A vertical ball screw feeds a drilling head, and its drive needs a seat on top of the ram's upright steel plate. That plate is 20 mm thick with a straight top edge 360 mm long. All sizes run from the screw's axis, which stands 27.5 mm in front of the plate's front face, midway along the edge.

The drive's bearing housing is 90 mm across. A 56 mm nose reaches 10 mm below its face, and four M6 threads open downward, 64 mm apart along the plate and 37 mm apart across it. The housing must be able to shift slightly while the screw is lined up with its nut. Peak thrust is 8 kN, up or down. One of the two in each machine hangs upside down. Plan for 200 a year.

The thrust acts only 27.5 mm in front of the plate, so a short, thick ledge will do without ribs. I cut it by laser from 20 mm S235, drill the screw holes, which are too small for the laser at that thickness, and weld it on the plate's top edge. It is 200 mm wide, ends flush with the plate's rear face and reaches 62 mm in front of the screw's axis.

At the plate's front face the moment is 8000 × 27.5 = 220 N m. The housing's hole takes about 15 mm of the width there, and milling takes 1 mm of the thickness, which leaves 185 × 19²/6 = 11,100 mm³ and 20 MPa.

The hole is 57 mm for the 56 mm nose, and the screw holes are 6.6 mm. That play allows the housing to follow the nut before it is tightened. It can't take up a tilt: if welding pulls the ledge half a degree out of square, the screw is 2.6 mm off at 300 mm from the ledge. I therefore have the whole top milled square to the head's travel after welding. Half a degree is 1 mm over the ledge's depth of 109.5 mm, so 1 mm comes off, and the finished ledge is 19 mm thick. The drive sits lower by as much, which only moves its screw along its nut. The screws go in from below. The heads of the rear pair stay 4 mm clear of the upright plate, but not of a weld in that corner: a fillet with a 4 mm throat has 5.7 mm legs. The weld on the plate's front face therefore leaves out the middle 90 mm. Thrust that lifts the ledge off the plate then pulls on the 55 mm at either side with 8000 × 47.5 / 20 = 19 kN, which is 43 MPa in the throat. Thrust the other way pulls on the ledge's rear edge with 8000 × 27.5 / 20 = 11 kN. I have that joint bevelled by hand and welded 4 mm deep along the 188 mm between the ledge's rounded corners, which makes 15 MPa.

CAD program (CadQuery, mm):

```python
"""Shelf. The screw's axis is at x = 0, y = 87, with y toward the upright plate, and the housing sits on the face at z = 659."""

import cadquery as cq

CLEARANCE = {3: 3.4, 4: 4.5, 5: 5.5, 6: 6.6, 8: 9, 10: 11, 12: 13.5}  # ISO 273, medium


def mid(span):
    return (span[0] + span[1]) / 2


def size(span):
    return abs(span[1] - span[0])


def grid(us, vs):
    return [(u, v) for u in us for v in vs]


def both(value):
    return -value, value


GRIND = 0.5  # ground off the seats of the head's rails, which the upright plate carries; the plate stands forward by as much
CROSS_Y = (115 - GRIND, 135 - GRIND)
SHELF_Y = (25, CROSS_Y[1])
MILL = 1  # comes off the shelf's top after welding, square to the head's travel
SHELF_H = (640, 660 - MILL)
Z_SCREW_Y = 87
HOUSING_NOSE = (56, -10)
HOUSING_BOLTS = grid(both(32), both(18.5))

HOUSING_HOLE = HOUSING_NOSE[0] + 1  # each housing is lined up with its nut, then screwed tight


def make_shelf():
    """Its weld on the upright plate's front face leaves out the middle 90 mm, where the screws' heads are"""
    return (
        cq.Workplane("XY", origin=(0, mid(SHELF_Y), mid(SHELF_H)))
        .box(size(both(100)), size(SHELF_Y), size(SHELF_H))
        .edges("|Z")
        .fillet(6)
        .faces(">Z")
        .workplane(origin=(0, Z_SCREW_Y, SHELF_H[1]))
        .hole(HOUSING_HOLE)
        .pushPoints(HOUSING_BOLTS)
        .hole(CLEARANCE[6])
    )


result = make_shelf()
```
